A steel gear in a mould turns only when the setter changes a stamper, and then pulls hard along its axis. This bearing carries it. Distances are from the shoulder at the end of the bearing's seat.
- Seat: a 44 mm bore in a steel plate. The shoulder has a 31.6 mm hole.
- Gear: its face runs 5.03 mm from the shoulder. The face is solid from the hub to 37.1 mm across, with teeth beyond.
- Gear hub: 34.9 mm across, reaching almost to the shoulder. A 1 mm O-ring on a 33.4 mm groove, 1.7 to 3.2 mm from the shoulder, must seal 5 bar of air.
- Thrust toward the shoulder: about 3 kN, from 15.6 N m on an M30 × 1.5 nut at a friction of 0.15.
- A pinion 14.73 mm across turns beside it. Its axis is square to the gear's, 26.16 mm from it and 10.5 mm from the shoulder.
- Grease film, up to 120 °C. Make 40 a year.

Slow turning under a high thrust, with little grease, suits solid tin bronze against hardened steel. The bush is a plain ring, turned from CuSn12 bar.

It is 5 mm long, so it backs the gear's face and rests on the shoulder, and the thrust never depends on the press fit. If only the solid band of the gear's face bears, from 35.8 to 37.1 mm across, the pressure is 3,000 / 74 = 40 N/mm².

The outside is 44.06 mm for a press fit. That closes the 35 mm bore slightly and still leaves the hub some 0.04 mm of play. A 0.4 mm chamfer opens the bore's mouth to 35.8 mm, wider than the 35.4 mm O-ring, so the ring isn't cut as it enters.

The outer edge next to the gear is bevelled down to 41 mm over a length of 1.5 mm. A square edge would reach about 0.5 mm into the pinion's path; the bevel clears it by 0.5 mm.

CAD program (FreeCAD, mm):

```python
"""Gear bush. Its end next to the gear is at z = 0; the end at z = 5 rests on the seat's shoulder."""

import FreeCAD as App
import Part
from FreeCAD import Vector

TIGHT = 0.03
EDGE = 0.4

outside = (44 + 2 * TIGHT) / 2
inside = 35 / 2
height = 5

# Half section as (radius, z). Square edges are chamfered.
section = [
    (41 / 2, 0),
    (outside, 1.5),  # its bevel clears the pinion
    (outside, height - EDGE),
    (outside - EDGE, height),
    (inside + EDGE, height),
    (inside, height - EDGE),
    (inside, EDGE),
    (inside + EDGE, 0),
]
points = [Vector(r, 0, z) for r, z in section]
profile = Part.Face(Part.makePolygon(points + points[:1]))

result = profile.revolve(Vector(0, 0, 0), Vector(0, 0, 1), 360)
Part.show(result)
```
